Two pipes carry oil from the bottom of a pump's tank up to a shared banjo eye; this is one of them. Datum: the centre of the eye.
- Eye: a horizontal socket, 5.1 mm bore, from 5.5 to 10 mm out from the centre.
- Strainer: a collar with a 5.1 mm bore, upright, its axis 23 mm out. The pipe ends in it 57 mm below the centre.
- Beside the upright part: the cylinder, up to 16 mm out, and the tank wall, from 30 mm out.
- Both ends are to be soft soldered.
- Flow: 3 cc in about a second, by suction only; oil of 0.2 Pa s at 40 °C. At 5 °C it is far thicker, and refilling may take longer.
- No load but its own weight and the strainer's.
- 20,000 a year, two in each pump.

Suction has at most 1 bar to work with, so the bore should be as wide as the 5 mm sockets allow. A wall of 0.5 mm leaves 4 mm. At 3 cc a second the oil moves at 0.24 m/s, and over 70 mm of pipe it loses 32 × 0.2 × 0.07 × 0.24 / 0.004² = 6,700 Pa, or 0.07 bar at 40 °C.

Brass C260 bends well cold and takes soft solder. One square bend joins the two directions. Its radius is 10 mm, twice the diameter, which a thin tube can follow without folding.

The pipe starts 5.5 mm out, at the bottom of the eye's socket, and stays straight to 13 mm. The bend therefore begins 3 mm clear of the socket's mouth. The upright leg stands 23 mm out, about midway between cylinder and tank wall, with more than 4 mm free on either side.

CAD program (OpenSCAD, mm):

```openscad
// Suction pipe. The origin is the middle of the banjo eye.

$fn = 96;

INLET_TOP = 47.5;
INLET_HEX_H = 17.5;
EYE_H = 8;
PIPE_D = 5;
PIPE_WALL = 0.5;
PIPE_START = 5.5;
PIPE_R = 10;
PIPE_REACH = 23;
PIPE_END = 14;
RING_T = 1;
INLET_AT = INLET_TOP + RING_T;
EYE_AT = INLET_AT + INLET_HEX_H + RING_T + EYE_H / 2;
PIPE_RUN = PIPE_REACH - PIPE_R - PIPE_START;
PIPE_DROP = EYE_AT - PIPE_END;
eps = 0.01;

module section(d) {
    translate([PIPE_R, 0]) circle(d = d);
}

// A round rod along the pipe's path, longer by extra at both ends
module rod(d, extra = 0) {
    run = PIPE_RUN + extra;
    drop = PIPE_DROP - PIPE_R + extra;

    translate([PIPE_REACH - PIPE_R, 0, -PIPE_R])
        rotate([90, 0, 0]) {
            // run out from the eye
            rotate([90, 0, 90])
                translate([0, 0, -run])
                    linear_extrude(height = run) section(d);
            // bend
            rotate_extrude(angle = 90) section(d);
            // drop
            rotate([90, 0, 0])
                linear_extrude(height = drop) section(d);
        }
}

module pipe() {
    difference() {
        rod(PIPE_D);
        rod(PIPE_D - 2 * PIPE_WALL, eps);
    }
}

pipe();
```
